- Houses a worm drive that moves a patient's arm. 1,000 a year.
- Datum: output axis = z; worm axis parallel to x at y = 31.6, z = 0.
- Wheel: 47.5 mm across. Lower bearing 42 x 8 mm at z = -21 to -13. The upper one sits in a lid: spigot 48.46 mm, flange 65 mm, seated at z = 14.
- Worm: thread 23.2 mm. Bearings 28 x 12 mm at x = -34 to -22, and 12 x 8 mm at x = 13.3 to 21.3. It goes in from -x.
- Motor plate on the face x = -39: 28 mm spigot, 3 mm long.
- Support: tenon 24 (y) x 18 mm, 12.7 mm long, entering that face at y = -7.5, with 5 mm cross holes along z at x = -32, 7 mm either side of its axis.
- Loads: 84 N m at the output, 3.9 kN worm thrust both ways.
- Room: radius 45 mm round z, plus a barrel of radius 20.8 mm round y = 28.5, from x = 5 toward -x, with a domed end.

Wheel and worm mesh properly only if their bores keep the 31.6 mm centres. One block of 6061-T6 holds both axes, and milling suits 1,000 a year without a casting tool.

The worm's bores step down from one face: 28, 25 and 12 mm. They are cut in one set-up while the block is solid, so they share an axis. Thrust goes into the 28 mm bore's shoulder one way and a retaining-ring groove the other.

The wheel's cavity is 48.5 mm, 0.5 mm clear of the teeth, and also centres the lid. Below it lies the bearing's seat, in a 46 mm boss that runs down to z = -23.5.

The support's socket is 13 mm deep with 5.5 mm corners, which a cutter can leave. Two 5 mm pin holes, 14 mm apart, take 84 N m as a couple of 6 kN. Only about 1.8 mm of wall parts socket and cavity.

Corners in the barrel are bevelled to clear it. M3 threads are 7.5 mm deep.

The part in FreeCAD (millimetres):

```python
"""Gear case."""

import math
import FreeCAD as App
import Part
from FreeCAD import Vector

SPRING_PIN_D = 5
BARREL_NOSE = 5
SUPPORT_Y = -7.5
MOUNT_SCREWS = [(-16.5, -23), (24.5, -14.5)]
MODULE = 1.6
TEETH = 27
WORM_PITCH_D = 20
WHEEL_PITCH_D = MODULE * TEETH
CENTRES = (WHEEL_PITCH_D + WORM_PITCH_D) / 2
OUTPUT_BEARING, TIP_BEARING = (20, 42, 8), (8, 12, 8)  # 16004, HK0808; the output bearings carry the overhung arm as well as the wheel
WORM_BEARING = (12, 28, 12)
OUTPUT_BEARING_Z, WORM_BEARING_X, TIP_X, BEARING_PRESS = (-21, 9), -34, 13.3, 0.01
SHIM = 0.2
OUTPUT_SEAT, TIP_SEAT = OUTPUT_BEARING[1] - BEARING_PRESS, TIP_BEARING[1] - 2 * BEARING_PRESS  # N7, R7
CASE_HALF, CASE_ROUND, CASE_TOP, CASE_BEVEL, CASE_BOSS, CASE_BOTTOM = 16, 32.5, 47.5, 9.5, 46, -23.5
CASE_FACE, CASE_NOSE = -39, [(30, 0), (30, 33), (23, 38.5)]  # the face for motor and support, and the corners at the worm's tip
SOCKET_SIZE, SOCKET_DEPTH, SOCKET_BLOCK = (24, 18), 13, -22  # the support's tenon slips in: its flats and shoulder bring the pin holes in line
CROSS_PIN_X, CROSS_PIN_Y = -32, (-7, 7)  # either side of the support's axis, so that they take the drive's torque as a couple
CAVITY_D, CAVITY_FLOOR, SHOULDER_D, TUNNEL_D, TUNNEL_END = 48.5, -11.5, 35, 25, 9
LID_FACE = 14
LID_RECESS = 66
CASE_THREAD = 7.5
LID_SCREWS = [(27, 9), (-27, 9), (0, -28.5)]
PLATE_SCREWS = [(15, -10.5), (12, 0), (15, 10.5)]
INSIDE_R = 5.5  # milled inside corners
LEAD_IN = 0.5  # at the mouths of press and close fits
X = Vector(1, 0, 0)
Z = Vector(0, 0, 1)


def tan(degrees):
    return math.tan(math.radians(degrees))


def bore(piece, d, point, along, depth):
    """Cuts a round hole from point into the piece."""
    return piece.cut(Part.makeCylinder(d / 2, depth, Vector(*point), along))


def cross_bore(piece, d, point, along, length=200):
    return bore(piece, d, Vector(*point) - along * (length / 2), along, length)


def lead_in(piece, d, point, along):
    """Chamfers the mouth of a round hole."""
    return piece.cut(Part.makeCone(d / 2 + LEAD_IN, d / 2 - LEAD_IN, 2 * LEAD_IN, Vector(*point), along))


def round_inside(centre, start, end):
    """The radius that a cutter leaves in an inside corner, from start to end about centre."""
    middle = centre + ((start - centre) + (end - centre)).normalize() * INSIDE_R
    return Part.Arc(start, middle, end).toShape()


WORM_COLLAR_X, WORM_TIP = WORM_BEARING_X + WORM_BEARING[2], TIP_X + TIP_BEARING[2]
TIP_FLOOR, TUNNEL_POINT = WORM_TIP + 0.7, TUNNEL_D / 2 / tan(59)
BORE_RING = (29.4, WORM_BEARING_X - SHIM - 1.3, 1.3)  # DIN 472 groove: diameter, x, width


def case_outline():
    reach = CASE_ROUND + INSIDE_R
    nose_x = CASE_NOSE[0][0]
    low_y, side_x = SOCKET_BLOCK - INSIDE_R, nose_x + INSIDE_R
    low = Vector(-math.sqrt(reach**2 - low_y**2), low_y, 0)
    side = Vector(side_x, math.sqrt(reach**2 - side_x**2), 0)
    low_flat, low_round = Vector(low.x, SOCKET_BLOCK, 0), low * (CASE_ROUND / reach)
    side_flat, side_round = Vector(nose_x, side.y, 0), side * (CASE_ROUND / reach)
    straight = Part.makePolygon([
        side_flat,
        *[Vector(x, y, 0) for x, y in CASE_NOSE[1:]],
        Vector(BARREL_NOSE, CASE_TOP, 0),
        Vector(CASE_FACE, CASE_TOP, 0),
        Vector(CASE_FACE, SOCKET_BLOCK, 0),
        low_flat,
    ])
    return Part.Face(Part.Wire([
        *straight.Edges,
        round_inside(low, low_flat, low_round),
        Part.Arc(low_round, Vector(0, -CASE_ROUND, 0), side_round).toShape(),
        round_inside(side, side_round, side_flat),
    ]))


def case_socket():
    width, height = SOCKET_SIZE
    block = Part.makeBox(SOCKET_DEPTH, width, height, Vector(CASE_FACE, SUPPORT_Y - width / 2, -height / 2))
    return block.makeFillet(INSIDE_R, [e for e in block.Edges if e.BoundBox.XLength > SOCKET_DEPTH / 2])


def make_gear_case():
    mouth = Vector(CASE_FACE, CENTRES, 0)
    outline = case_outline()
    outline.translate(Z * -CASE_HALF)
    case = outline.extrude(Z * (2 * CASE_HALF))
    for side in (-1, 1):  # the corners that lie in the barrel
        z = side * CASE_HALF
        corner = Part.makePolygon([
            Vector(CASE_FACE, CASE_TOP + CASE_BEVEL, z),
            Vector(CASE_FACE, CASE_TOP, z + CASE_BEVEL),
            Vector(CASE_FACE, CASE_TOP - CASE_BEVEL, z),
            Vector(CASE_FACE, CASE_TOP, z - CASE_BEVEL),
            Vector(CASE_FACE, CASE_TOP + CASE_BEVEL, z),
        ])
        case = case.cut(Part.Face(corner).extrude(X * (-2 * CASE_FACE)))
    case = case.fuse(Part.makeCylinder(CASE_BOSS / 2, -CASE_BOTTOM, Vector(0, 0, CASE_BOTTOM))).removeSplitter()
    case = bore(case, LID_RECESS, (0, 0, LID_FACE), Z, CASE_HALF)
    for d, top, floor in ((CAVITY_D, LID_FACE, CAVITY_FLOOR), (OUTPUT_SEAT, CAVITY_FLOOR, OUTPUT_BEARING_Z[0])):
        case = bore(case, d, (0, 0, top), -Z, top - floor)
        case = lead_in(case, d, (0, 0, top), -Z)
    case = cross_bore(case, SHOULDER_D, (0, 0, 0), Z)
    for d, end in ((WORM_BEARING[1], WORM_COLLAR_X), (TUNNEL_D, TUNNEL_END), (TIP_SEAT, TIP_FLOOR)):
        case = bore(case, d, mouth, X, end - CASE_FACE)
    # the drill's point leads the needle bearing into its seat
    case = case.cut(Part.makeCone(TUNNEL_D / 2, 0, TUNNEL_POINT, Vector(TUNNEL_END, CENTRES, 0), X))
    case = bore(case, BORE_RING[0], (BORE_RING[1], CENTRES, 0), X, BORE_RING[2])
    case = case.cut(case_socket()).removeSplitter()
    socket_mouth = [
        e for e in case.Edges
        if e.BoundBox.XMax < CASE_FACE + 0.01
        and abs(e.CenterOfMass.y - SUPPORT_Y) < SOCKET_SIZE[0] / 2 + 0.1
        and abs(e.CenterOfMass.z) < SOCKET_SIZE[1] / 2 + 0.1
    ]
    case = case.makeChamfer(LEAD_IN, socket_mouth)
    case = lead_in(case, WORM_BEARING[1], mouth, X)
    for y in CROSS_PIN_Y:
        case = cross_bore(case, SPRING_PIN_D, (CROSS_PIN_X, SUPPORT_Y + y, 0), Z)
    for x, y in LID_SCREWS:
        case = bore(case, 3, (x, y, LID_FACE), -Z, CASE_THREAD)
    for x, y in MOUNT_SCREWS:
        case = bore(case, 3, (x, y, -CASE_HALF), Z, CASE_THREAD)
    for y, z in PLATE_SCREWS:
        case = bore(case, 3, (CASE_FACE, y, z), X, CASE_THREAD)
    return case.removeSplitter()


result = make_gear_case()
Part.show(result)
```
